Nose-down landings chip the front of our quadcopter's bottom plate, so it needs a replaceable cushion.

Take the plate's underside as z = 0, the centreline as x = 0, and the nose toward -y. The plate is 3 mm thick. Its front edge runs, mirrored in x, through (0, -85.8), (2.8, -85.8), (8.1, -84.6), (12.9, -86.5), (17, -83.8) and back along x = 17.

Two M3 button-head screws at (±12.5, -81.3) come from below into standoffs on the plate; they may hold your part too. Their heads are 1.65 mm high. The ground is at z = -3 when the craft stands on its feet, and nothing may touch it. Other mouldings sit on the plate's top, so stay level with that or lower.

Expect concrete, grass and grit. We build 12,000 craft a year, with one each.

I make it a shoe that slips over the plate's end, moulded in TPU, which takes knocks and springs back.

The height under the plate settles the floor. Of the 3 mm to the ground, the screw heads need 1.65, which leaves 1.35 mm. The floor is 1.2 mm thick, so the heads clear the ground by 0.15 mm.

A wall of about 1.4 mm stands round the front and both sides, up to the plate's top and no higher. The seat has 0.1 mm of play and opens slightly upward, so the shoe pushes on by hand and leaves the mould easily. It is open at the back, where the plate runs on.

Two 3.2 mm holes let the standoff screws hold it, so a worn bumper comes off with those two screws. The clamp passes through soft plastic, so the screws need threadlocker. The outside narrows toward the ground, and the mould parts at the rim.

The model, in FreeCAD:

```python
"""Chin bumper."""

import math
import FreeCAD as App
import Part
from FreeCAD import Vector

PLATE_T = 3
M3_CLEAR = 3.2
NOSE_POST = (12.5, -81.3)
BOTTOM_NOSE = [(0, -85.8), (2.8, -85.8), (8.1, -84.6), (12.9, -86.5), (17, -83.8), (17, -74)]
BUMPER_WALL, BUMPER_FLOOR, BUMPER_R, SEAT_PLAY = 1.6, 1.2, 1, 0.1


def corners(points):
    """The points at which an outline really turns."""
    points = [p for p, q in zip(points, points[1:] + points[:1]) if p != q]
    turn = lambda a, b, c: (b[0] - a[0]) * (c[1] - b[1]) - (b[1] - a[1]) * (c[0] - b[0])
    return [b for a, b, c in zip(points[-1:] + points, points, points[1:] + points[:1]) if abs(turn(a, b, c)) > 1e-6]


def anticlockwise(points):
    area = sum(a[0] * b[1] - b[0] * a[1] for a, b in zip(points, points[1:] + points[:1]))
    return points if area > 0 else points[::-1]


def both_sides(half):
    """An outline from its +x half."""
    return anticlockwise(corners(half + [(-x, y) for x, y in reversed(half)]))


def grown(points, by):
    """An outline moved outward, with mitred corners."""
    points, out = anticlockwise(points), []
    for a, b, c in zip(points[-1:] + points, points, points[1:] + points[:1]):
        m, n = ((Vector(*q) - Vector(*p)).normalize().cross(Vector(0, 0, 1)) for p, q in ((a, b), (b, c)))
        shift = (m + n) * (by / (1 + m.dot(n)))
        out.append((b[0] + shift.x, b[1] + shift.y))
    return out


def pair(*points):
    return [(side * x, y) for x, y in points for side in (1, -1)]


def outline(points, z, radius):
    """A closed wire at height z, with rounded corners."""
    points = [Vector(x, y, z) for x, y in anticlockwise(points)]
    arcs = []
    for a, b, c in zip(points[-1:] + points, points, points[1:] + points[:1]):
        u, v = (a - b).normalize(), (c - b).normalize()
        half_angle = u.getAngle(v) / 2
        reach = radius / math.tan(half_angle)
        middle = (u + v).normalize() * (radius / math.sin(half_angle) - radius)
        arcs.append((b + u * reach, b + middle, b + v * reach))
    edges = []
    for arc, following in zip(arcs, arcs[1:] + arcs[:1]):
        edges.append(Part.Arc(*arc).toShape())
        edges.append(Part.LineSegment(arc[2], following[0]).toShape())
    return Part.Wire(edges)


def faceted(*rows):
    """A solid with straight flanks through outlines, each given with its height."""
    wires = []
    for h, points in rows:
        points = [Vector(x, y, h) for x, y in anticlockwise(points)]
        wires.append(Part.makePolygon(points + points[:1]))
    return Part.makeLoft(wires, True, True)


def drafted(points, start, end, lean):
    """An outline at start that grows by lean a side until end."""
    return faceted((start, points), (end, grown(points, lean)))


def bumper_seat(half, open_end):
    """The room for the plate's end, which comes in from open_end."""
    edge = [(half[-1][0], open_end), (0, open_end)]
    return drafted(grown(both_sides(half + edge), SEAT_PLAY), 0, PLATE_T + 1, 0.1)


def make_bumper(half, open_end, posts):
    """A shoe over the end of a plate, whose underside is z = 0."""
    rim = grown(both_sides(half + [(0, half[-1][1])]), BUMPER_WALL)
    sections = [
        outline(grown(rim, -inset), z, BUMPER_R)
        for z, inset in ((-BUMPER_FLOOR, 0.6), (0, 0.1), (PLATE_T, 0))
    ]
    bumper = Part.makeLoft(sections, True, True)
    bumper = bumper.cut(bumper_seat(half, open_end))
    for x, y in pair(*posts):
        bumper = bumper.cut(Part.makeCylinder(M3_CLEAR / 2, BUMPER_FLOOR, Vector(x, y, -BUMPER_FLOOR)))
    return bumper.removeSplitter()


CHIN = (BOTTOM_NOSE[:-1] + [(BOTTOM_NOSE[-1][0], -76)], -65)

result = make_bumper(*CHIN, [NOSE_POST])
Part.show(result)
```
